Each robot gripper has two long vacuum boxes that carry its suction cups. Design the box.

Datum: its centre, with x across, y along and z up. It hangs from M6 T-slot nuts, 10.4 wide and 5 high, with screws at x = ±46, y = ±52. The neighbouring box stands 138 mm away, centre to centre, and may touch.

The underside takes 24 cups with G1/8 threads 6 mm long, at x = −46, 0 and 46 and every 52 mm along y from −182 to 182. The cups are 42 across.

Both ends are closed by gasketed plates on M4 screws at x = ±62, z = ±15; one plate brings the suction, through a 16 mm port on the axis.

Inside, the pressure falls to 85 kPa below the room's with every carton, two million times a year. The box hangs at the end of a long arm, so mass counts. 600 a year.

The section is the same from end to end, so one extrusion in 6063-T6 gives the vacuum room, the T-slots and the screw lugs together, with no seam to leak. It is sawn to 400 mm, then drilled and tapped.

The box is 138 × 54 mm, so two stand side by side. Metal goes only where it works. The roof is 2.4 mm thick; over its 76 mm span, 85 kPa bends it with about 0.085 × 76² / 12 = 41 N mm per mm, or 43 MPa. The flanks are 5.5 mm, and the T-slots have 1.5 mm radii at their roots, where I estimate the peak at 72 MPa, still to be tested for fatigue.

The floor is 2.4 mm between the cup rows. Three ribs bring it to 6 mm at the rows, the full length of the G1/8 threads. Solid corners take the M4 end screws, tapped 11 mm deep.

The part in build123d (millimetres):

```python
"""Vacuum chamber."""

from functools import cache
from build123d import *

PITCH = {3: 0.5, 4: 0.7, 5: 0.8, 6: 1, 8: 1.25, 16: 2}
CHAMBER_W = 138
CHAMBER_H = 54
CHAMBER_L = 400
CHAMBER_CORNER = 4
CHAMBER_WALL, CHAMBER_FLOOR = 2.4, 6
CHAMBER_FLANK, SLOT_ROOT = 5.5, 1.5  # the vacuum bends the flanks at their lines, and the slots at their roots, with every carton
SLOT_X, SLOT_MOUTH, SLOT_W, SLOT_LIP, SLOT_H = 46, 6.5, 11, 2.5, 7
END_SCREWS = (124, 30)
SIDE_LINES = (20, 37)
CUP_ACROSS = 46
CUP_ALONG = 52
G18 = 9.728
CUP_SPOTS = [(CUP_ACROSS * i, CUP_ALONG * (k - 3.5)) for i in (-1, 0, 1) for k in range(8)]
END_SPOTS = [(i * END_SCREWS[0] / 2, k * END_SCREWS[1] / 2) for i in (-1, 1) for k in (-1, 1)]


def outline(points):
    """A sketch with straight sides; a third number rounds that corner."""
    face = Face(Wire.make_polygon([p[:2] for p in points]))
    for x, y, r in (p for p in points if len(p) == 3):
        face = face.fillet_2d(r, [face.vertices().sort_by_distance((x, y, 0))[0]])
    return face if face.normal_at().Z > 0 else -face


def section(points):
    """The sketch (radius, z) of a round piece."""
    return Plane.XZ * outline(points)


HUNG = (Align.CENTER, Align.CENTER, Align.MAX)


def bore(d, depth):
    """A plain hole down from each of the current locations."""
    Cylinder(d / 2, depth, align=HUNG, mode=Mode.SUBTRACT)


def drilled(d, depth, thread=0, length=0):
    """A blind hole with a drill's point down from each of the current locations; its first length may be a thread."""
    mouth = [(thread / 2, 0), (thread / 2, -length), (d / 2, -length)] if thread else [(d / 2, 0)]
    add(Solid.revolve(section([(0, 0), *mouth, (d / 2, -depth), (0, -depth - 0.3 * d)]), 360, Axis.Z), mode=Mode.SUBTRACT)


def tapped(d, length):
    drilled(d - PITCH[d], length + 2 * PITCH[d], d, length)


def mirrored(half):
    return half + [(-p[0], *p[1:]) for p in half[::-1]]


def chamber_outline():
    """Across the extrusion: a T-slot at each side of its top, and two lines along each flank."""
    x, top, mouth, room = CHAMBER_W / 2, CHAMBER_H / 2, SLOT_MOUTH / 2, SLOT_W / 2
    lines = [p for down in SIDE_LINES[::-1] for p in ((x, top - down - 0.8), (x - 0.6, top - down), (x, top - down + 0.8))]
    lip, floor = top - SLOT_LIP, top - SLOT_LIP - SLOT_H
    slot = [(SLOT_X + mouth, top), (SLOT_X + mouth, lip), (SLOT_X + room, lip), (SLOT_X + room, floor, SLOT_ROOT), (SLOT_X - room, floor, SLOT_ROOT), (SLOT_X - room, lip), (SLOT_X - mouth, lip), (SLOT_X - mouth, top)]
    return mirrored([(x, -top, 2), *lines, (x, top, CHAMBER_CORNER), *slot])


def chamber_room_outline():
    """The vacuum room, with ribs for the cups' threads and lugs for the end screws."""
    w, top = CHAMBER_WALL, CHAMBER_H / 2
    x, lug, floor, rib = CHAMBER_W / 2 - CHAMBER_FLANK, END_SCREWS[0] / 2 - 4.5, w - top, CHAMBER_FLOOR - top
    under, ear = top - SLOT_LIP - SLOT_H - w, END_SCREWS[1] / 2 - 4.5
    return mirrored([(8, rib), (12, floor), (CUP_ACROSS - 12, floor), (CUP_ACROSS - 8, rib), (lug, rib), (lug, -ear, 2), (x, -ear, 2), (x, ear, 2), (lug, ear, 2), (lug, under),
                     (SLOT_X - SLOT_W / 2 - w, under, 2), (SLOT_X - SLOT_W / 2 - w, top - w, 2)])


END_PLANES = [Plane((0, i * CHAMBER_L / 2, 0), x_dir=(-i, 0, 0), z_dir=(0, i, 0)) for i in (-1, 1)]


@cache
def make_chamber():
    with BuildPart() as chamber:
        with BuildSketch(Plane.XZ):
            add(outline(chamber_outline()))
            add(outline(chamber_room_outline()), mode=Mode.SUBTRACT)
        extrude(amount=CHAMBER_L / 2, both=True)
        with Locations(*[(x, y, CHAMBER_FLOOR - CHAMBER_H / 2) for x, y in CUP_SPOTS]):
            bore(G18, CHAMBER_FLOOR)
        with Locations(*END_PLANES), Locations(*END_SPOTS):
            tapped(4, 11)
    return chamber.part


result = make_chamber()
```
